This part closes the rear of a servo motor, holds the floating bearing and carries the encoder. Heights run rearward from its face toward the stator.
- Stator: cross 60 mm across, 40 mm arms; seat 34 mm wide, 4 mm deep; its face at −0.2 mm, with liquid gasket in the gap
- Four 4.74 mm tubes end at 1.5 mm, at (±25.5, ±15.5); M3 bolts, 5.5 mm heads bedded in liquid gasket, 1 kN each
- Bearing 28 × 8 mm from −3.5 to 4.5 mm, then 1.7 mm of spring washer and shim; 94 N radial, 40 N axial
- Encoder: 37.5 mm spacer at 9 mm with a 13.8 mm sleeve; M2 screws on a 32 mm circle at 0°, 120°, 240°; two 2.5 mm pins at radius 16.3 mm, 104° and 224°, locate its board
- Cap: gasket at 7 mm; 50 mm round, 42 mm square ears, pad to x = 29 mm, 23.8 mm wide; M2.5 screws at (±17.5, ±17.5)
- M3 earth screw on the stator side, at radius 21.5 mm and 216°; its head lies in a ring groove in the stator, from radius 18.5 to 24.6 mm
- IP67; 20,000 a year

Bearing and encoder need true seats on one axis, and the outline is too intricate to mill 20,000 times a year. A die casting in A380, turned and drilled afterwards, gives both.

The plate is 5 mm thick where the bolts' heads sit. Under the cap it rises to 7 mm, so that the M2.5 threads, 4.9 mm deep, stay blind. A 39.8 mm seat rises to 9 mm for the encoder.

The bearing bore is 28 mm and runs 6.2 mm deep from the face, for bearing, washer and shim. That leaves a 2.8 mm floor with a 14 mm hole for the spacer's sleeve. The pins press into 2.48 mm holes, 4.4 mm deep, so metal and not plastic centres the board.

All threads for the earth, cap and encoder are blind, so they open no water path through the plate. Four pockets on the stator side, 3.5 mm deep, core out the thick ring.

The model, in build123d:

```python
"""Rear bracket.

z = 0 is the face toward the stator, and z runs rearward. Constants that end in _AT are distances behind the motor's
mounting face, which lies 88 mm (REAR_AT) before z = 0.
"""

import functools
import math
from build123d import *

FRAME = 60
ARM = 40  # width of each arm of the cross section
ARM_LEAN = 0.3  # the arms widen by this toward their roots
EDGE_R, HOLLOW_R = 2, 5
REAR_AT = 88
LEAD_IN = 0.4
PRY_W, PRY_L, PRY_DEEP = 7, 0.7, 1.5  # notches for a lever at the seam with the stator
STOCK, DRAFT_OUT, DRAFT_IN, CAST_R = 0.5, 1.5, 3, 0.8  # die castings
SPIGOT_PLAY = 0.04
BOLT_PLACE = (25.5, 15.5)
BOLT_HOLE = 3.2
BOLTS = [(i * BOLT_PLACE[0], j * BOLT_PLACE[1]) for i, j in ((1, 1), (-1, 1), (-1, -1), (1, -1))]
TUBE_SEAT_D = 4.9
TUBE_SEAT = 1.5
REAR_BEARING = (12, 28, 8, 17.1)
REAR_BEARING_AT = 84.5
REAR_SHIM = (23, 27.8, 0.3)
WAVE_H = 1.4
WAVE_AT = REAR_BEARING_AT + REAR_BEARING[2]
BREAK = 0.3
REAR_T, REAR_EDGE_R = 5, 0.8
PLATFORM_H, ENCODER_SEAT_D, ENCODER_SEAT_H = 2, 39.8, 2
REAR_SPIGOT_D, REAR_SPIGOT_L, REAR_HOLE = 34, 4, 14
REAR_FLOOR = WAVE_AT + WAVE_H + REAR_SHIM[2] - REAR_AT
REAR_POCKET, REAR_POCKET_DEEP, REAR_POCKET_SPAN = (18.8, 24.5), 3.5, 46
EARTH_R, EARTH_ANGLE, EARTH_SCREW, EARTH_THREAD = 21.5, 216, (3, 5), 5  # across the motor from the power lead's entry at +x, which leaves its earth wire 70 mm of slack
BARRIER_AT = REAR_AT + REAR_T + PLATFORM_H + ENCODER_SEAT_H
BASE_PCD = 32
BASE_SCREW = (2, 8)
BASE_THREAD = 5.2
DOWEL, DOWEL_R, DOWEL_ANGLES, DOWEL_DEEP, DOWEL_PRESS = (2.5, 20), 16.3, (104, 224), 4.4, 0.02
CAP_D = 50
CAP_SCREW_XY = 17.5
CAP_EAR_R = 3.5
CAP_SCREW = (2.5, 8)
CAP_THREAD = 4.9
PAD_X = 29
PAD_W = 23.8
UP = (Align.CENTER, Align.CENTER, Align.MIN)


def polar(r, angle):
    return r * math.cos(math.radians(angle)), r * math.sin(math.radians(angle))


def slope(angle):
    return math.tan(math.radians(angle))


def cross_corners(inset=0):
    """The body's section, drawn in by inset: x, y and the radius of each corner."""
    half, arm = FRAME / 2 - inset, ARM / 2 - inset
    quarter = [(half, arm, EDGE_R - inset), (arm + ARM_LEAN, arm + ARM_LEAN, HOLLOW_R + inset), (arm, half, EDGE_R - inset)]
    return [(x * c - y * s, x * s + y * c, r) for c, s in ((1, 0), (0, 1), (-1, 0), (0, -1)) for x, y, r in quarter]


def rounded_outline(corners):
    with BuildSketch() as outline:
        Polygon(*[c[:2] for c in corners], align=None)
        for x, y, r in corners:
            if r:
                fillet(outline.vertices().sort_by_distance((x, y, 0))[0], r)
    return outline.sketch


def sector(radii, start, end, corner):
    """A piece of a ring between two angles, with rounded corners."""
    with BuildSketch() as outline:
        Circle(radii[1])
        Circle(radii[0], mode=Mode.SUBTRACT)
        Polygon((0, 0), *[polar(2 * radii[1], a) for a in (start, (start + end) / 2, end)], align=None, mode=Mode.INTERSECT)
        fillet(outline.vertices(), corner)
    return outline.sketch


def section(profile):
    """A half section, given as radius, z and any corner's radius, ready to revolve."""
    with BuildSketch(Plane.XZ) as outline:
        add(rounded_outline([(*corner, 0)[:3] for corner in profile]))
    return outline.sketch


def drafted(outline, start, end, angle):
    """An outline extruded along z from start to end, narrowing by the draft angle."""
    way = math.copysign(1, end - start)
    with BuildPart() as body:
        extrude(Pos(0, 0, start) * outline, amount=abs(end - start), dir=(0, 0, way))
        draft(body.faces().filter_by(lambda f: abs(f.normal_at().Z) < 0.5), Plane((0, 0, start), z_dir=(0, 0, way)), angle)
    return body.part


def boss(d, start, end, angle, root=0):
    """A drafted round; with a root radius it has a skirt that sinks into the face it stands on."""
    sunk = start - math.copysign(root / 4, end - start)
    foot = [(0, sunk), (d / 2 + 1.5 * root, sunk), (d / 2 + 1.5 * root, start)] if root else [(0, start)]
    with BuildPart() as body:
        revolve(section([*foot, (d / 2, start, root), (d / 2 - abs(end - start) * slope(angle), end), (0, end)]), Axis.Z)
    return body.part


def tube_seats(face, way):
    """The seats of the four tubes in a bracket's face, each with its lead-in."""
    r = TUBE_SEAT_D / 2
    seat = revolve(section([(0, face), (r + BREAK, face), (r, face + way * BREAK), (r, face + way * TUBE_SEAT), (0, face + way * TUBE_SEAT)]), Axis.Z, mode=Mode.PRIVATE)
    return [Pos(*place) * seat for place in BOLTS]


def pry_notches(at):
    with BuildSketch(Plane.XY.offset(at)) as outline:
        with Locations((0, FRAME / 2), (0, -FRAME / 2)):
            RectangleRounded(PRY_W, 2 * PRY_DEEP, PRY_DEEP - 0.5)
    return outline.sketch


REAR_SPIGOT_R = (REAR_SPIGOT_D - SPIGOT_PLAY) / 2
PLATFORM_TOP, SEAT_TOP = REAR_T + PLATFORM_H, BARRIER_AT - REAR_AT
REAR_FACE = [(FRAME, 0), (REAR_SPIGOT_R, 0), (REAR_SPIGOT_R, LEAD_IN - REAR_SPIGOT_L), (REAR_SPIGOT_R - LEAD_IN, -REAR_SPIGOT_L)]
REAR_BORE = [(REAR_BEARING[1] / 2 + LEAD_IN, -REAR_SPIGOT_L), (REAR_BEARING[1] / 2, LEAD_IN - REAR_SPIGOT_L), (REAR_BEARING[1] / 2, REAR_FLOOR),
             (REAR_HOLE / 2, REAR_FLOOR), (REAR_HOLE / 2, SEAT_TOP)]
REAR_BACK = [(ENCODER_SEAT_D / 2 - LEAD_IN, SEAT_TOP), (ENCODER_SEAT_D / 2, SEAT_TOP - LEAD_IN), (ENCODER_SEAT_D / 2, PLATFORM_TOP), (FRAME, PLATFORM_TOP)]
DOWELS = [polar(DOWEL_R, a) for a in DOWEL_ANGLES]


def cap_footprint():
    """What the cap covers: its round, its four ears and the pad for the outlet."""
    with BuildSketch() as outline:
        Circle(CAP_D / 2)
        RectangleRounded(2 * (CAP_SCREW_XY + CAP_EAR_R), 2 * (CAP_SCREW_XY + CAP_EAR_R), CAP_EAR_R)
        RectangleRounded(PAD_X, PAD_W, 1.5, align=(Align.MIN, Align.CENTER))
    return outline.sketch


@functools.cache
def rear_casting():
    """The rear bracket as it leaves the die, which parts at the face toward the stator."""
    nose, end, bore, floor = -REAR_SPIGOT_L - STOCK, SEAT_TOP + STOCK, REAR_BEARING[1] / 2 - STOCK, REAR_FLOOR - STOCK
    with BuildPart() as casting:
        add(drafted(rounded_outline(cross_corners()), -STOCK, REAR_T, DRAFT_OUT))
        fillet(casting.faces().sort_by(Axis.Z)[-1].edges(), REAR_EDGE_R)
        add(drafted(cap_footprint(), REAR_T, PLATFORM_TOP + STOCK, DRAFT_IN))
        add(boss(ENCODER_SEAT_D + 2 * STOCK, PLATFORM_TOP + STOCK, end, DRAFT_IN, CAST_R))
        add(boss(REAR_SPIGOT_D + 2 * STOCK, -STOCK, nose, DRAFT_IN, CAST_R))
        revolve(section([(0, nose), (bore + 0.2, nose), (bore - 0.35, floor, CAST_R), (REAR_HOLE / 2 - STOCK, floor),
                         (REAR_HOLE / 2 - STOCK - 0.25, end), (0, end)]), Axis.Z, mode=Mode.SUBTRACT)
        with BuildPart(mode=Mode.PRIVATE) as pocket:
            add(drafted(sector(REAR_POCKET, -REAR_POCKET_SPAN / 2, REAR_POCKET_SPAN / 2, 2), -STOCK, REAR_POCKET_DEEP, 5))
            fillet(pocket.faces().sort_by(Axis.Z)[-1].edges(), 1)
        with PolarLocations(0, 4):
            add(pocket.part, mode=Mode.SUBTRACT)
        extrude(pry_notches(-STOCK), amount=STOCK + PRY_L, mode=Mode.SUBTRACT)
    return casting.part


with BuildPart() as bracket:
    add(rear_casting())
    revolve(section(REAR_FACE + REAR_BORE + REAR_BACK), Axis.Z, mode=Mode.INTERSECT)
    with Locations(BOLTS):
        Hole(BOLT_HOLE / 2)
    add(tube_seats(0, 1), mode=Mode.SUBTRACT)
    with Locations(polar(EARTH_R, EARTH_ANGLE)):  # blind, since the cap's gasket ends above it
        Cylinder(EARTH_SCREW[0] / 2, EARTH_THREAD, align=UP, mode=Mode.SUBTRACT)
    with Locations(Plane.XY.offset(PLATFORM_TOP - CAP_THREAD)), GridLocations(2 * CAP_SCREW_XY, 2 * CAP_SCREW_XY, 2, 2):
        Cylinder(CAP_SCREW[0] / 2, CAP_THREAD, align=UP, mode=Mode.SUBTRACT)
    with Locations(Plane.XY.offset(SEAT_TOP - BASE_THREAD)), PolarLocations(BASE_PCD / 2, 3):
        Cylinder(BASE_SCREW[0] / 2, BASE_THREAD, align=UP, mode=Mode.SUBTRACT)
    with Locations([(*place, SEAT_TOP) for place in DOWELS]):
        CounterSinkHole((DOWEL[0] - DOWEL_PRESS) / 2, DOWEL[0] / 2 + BREAK, DOWEL_DEEP, 90)

result = bracket.part
```
